A prosthetic foot's two arches are hinged together by this pin, which passes through the rear arch's aluminium head, 14 mm wide with a 6 mm H7 bore, and through a polymer bush in each cheek of the front arch. The bushes have bores of 6.02 to 6.07 mm and lie between 7.1 and 15.1 mm from the middle on either side; all turning must happen in them and none in the aluminium, and nothing may stand out beyond the cheeks' outer faces, 32 mm apart. With the wearer on one edge of the foot, a single bush carries up to 2.5 kN; the hinge moves at every step, in water and grit, and 20 are made a year.

Nothing may stand out, so there is no room for heads or clips, and the pin holds itself by a press fit. Its middle is ground to 6.03 mm for the head's 6 mm bore, with a 0.5 mm taper at each end of this seat to lead it in. The seat enters through one of the bushes, so it is no larger: the tightest bush is squeezed by only 0.01 mm as it passes.

The two journals are 5.98 mm and run in the bushes with 0.04 to 0.09 mm of play. The pin is 32 mm long and ends flush with the cheeks.

The bush's load acts 4.1 mm outside the head, so bending is 2,500 × 4.1 / 21 = 490 MPa. Annealed 420 steel would yield near 350, so the pin is hardened to 50 HRC. It is turned first, then seat and journals are ground in one plunge, which keeps them concentric. Passivating protects it in the wet.

The model, in FreeCAD:

```python
"""Arch pin."""

import FreeCAD as App
import Part
from FreeCAD import Vector

HEAD_W = 14
ARCH_PIN_D, ARCH_PIN_L, ARCH_PIN_TIGHT, PIN_CHAMFER = 6, 32, 0.03, 0.3  # it is pressed into the head and turns in the cheeks
JOURNAL_PLAY, SEAT_TAPER_L = 0.02, 0.5  # only its seat in the head is oversize; its ends are 6 h9, as the stock bushes (6 E10) ask


def turned(*profile):
    """A solid of revolution about z, from its (radius, z) corners."""
    points = [Vector(r, 0, z) for r, z in profile]
    face = Part.Face(Part.makePolygon(points + points[:1]))
    return face.revolve(Vector(0, 0, 0), Vector(0, 0, 1), 360)


def arch_pin_flank():
    """Its ground outline as (radius, z): a journal at each end, and a taper up to the seat between them."""
    seat, journal = (ARCH_PIN_D + ARCH_PIN_TIGHT) / 2, (ARCH_PIN_D - JOURNAL_PLAY) / 2
    half = [(seat, HEAD_W / 2 - SEAT_TAPER_L), (journal, HEAD_W / 2), (journal, ARCH_PIN_L / 2 - PIN_CHAMFER), (journal - PIN_CHAMFER, ARCH_PIN_L / 2)]
    return [*[(r, -z) for r, z in half[::-1]], *half]


def make_arch_pin():
    return turned((0, -ARCH_PIN_L / 2), *arch_pin_flank(), (0, ARCH_PIN_L / 2))


result = make_arch_pin()
Part.show(result)
```
